A box of electronics sits on top of a servo motor that runs hotter than the box may. This part fills the gap between them, slows the heat and keeps water jets from the openings. Washers, 7 mm across, fix the gap at 1.3 mm. From the box's front edge and centre line, they lie 24.5 mm either side at 37, 105.5 and 132.5 mm. Two lead openings, centred at 95.5 and 136.5 mm, are lined by soft grommets whose brims measure 30 x 15 mm and lie in the same gap. The motor's flat top is 61.1 mm wide and ends at 150 mm; skirts on the box stand 63.6 mm apart. The motor's wall may reach about 95 °C. One is used in each of 4,000 units a year.

It must insulate and seal at once, so I use closed-cell silicone foam, 2 mm thick when free. The washers stop it at 1.3 mm, a squeeze of 35%, which closes it on both faces without the screws having to crush it further.

It is flat, so it is die cut. The outline is 61.1 x 148 mm, as wide as the flat top and 1 mm short of its rear end. The openings for the grommets are 30.8 x 15.8 mm, which leaves 0.4 mm round each brim. The six holes match the washers at 7 mm and so hold them in place during assembly. The narrowest land, between a hole and the outer edge, is 2.5 mm.

The foam covers about 7,900 mm². At 0.08 W/m K it passes 0.08 × 0.0079 / 0.0013 = 0.5 W per kelvin, so it slows the heat but does not stop it.

The model, in FreeCAD:

```python
"""Barrier gasket. Closed-cell silicone foam: keeps the winding's heat from the drive, and seals round the lead windows and screws."""

import math
import FreeCAD as App
import Part
from FreeCAD import Vector

FLANGE = 70
FLANK_ANGLE = 11
RELIEF = 23.2
DECK_EDGE = 0.6
FLANK_TIP = FLANGE / 2 / math.cos(math.radians(FLANK_ANGLE))
WALL_X = FLANK_TIP - RELIEF * math.tan(math.radians(FLANK_ANGLE))
WINDOW_W, WINDOW_L, WINDOW_R, WINDOWS_AT = 26, 11, 3.5, (164.5, 205.5)  # for the phase plug and the encoder lead
DRIVE_AT = 69
BARRIER_T = 2
BARRIER_WASHER = (4.3, 7)
GROMMET_BRIM = 2
OVERHANG_Y = 150
TRAY_SCREW_X, TRAY_SCREW_Y = 24.5, (37, 105.5, 132.5)  # beside the boards, so that the finished drive goes on and comes off whole


def both(*spots):
    """Each place, and its twin on the other side."""
    return [(side * x, y) for x, y in spots for side in (-1, 1)]


def rounded_plate(x, y, width, length, radius):
    """A plate of the gasket's thickness, centred on x, y, with round corners."""
    plate = Part.makeBox(width, length, BARRIER_T, Vector(x - width / 2, y - length / 2, 0))
    corners = [e for e in plate.Edges if e.BoundBox.ZLength > BARRIER_T / 2]
    return plate.makeFillet(radius, corners)


TRAY_SCREWS = both(*[(TRAY_SCREW_X, y) for y in TRAY_SCREW_Y])
WINDOWS = [(0, station - DRIVE_AT) for station in WINDOWS_AT]

length, room = OVERHANG_Y - 2, GROMMET_BRIM + 0.4
gasket = rounded_plate(0, OVERHANG_Y / 2, 2 * (WALL_X - DECK_EDGE), length, 2)
for x, y in WINDOWS:
    gasket = gasket.cut(rounded_plate(x, y, WINDOW_W + 2 * room, WINDOW_L + 2 * room, WINDOW_R + room))
for x, y in TRAY_SCREWS:
    gasket = gasket.cut(Part.makeCylinder(BARRIER_WASHER[1] / 2, BARRIER_T, Vector(x, y, 0)))

result = gasket
Part.show(result)
```
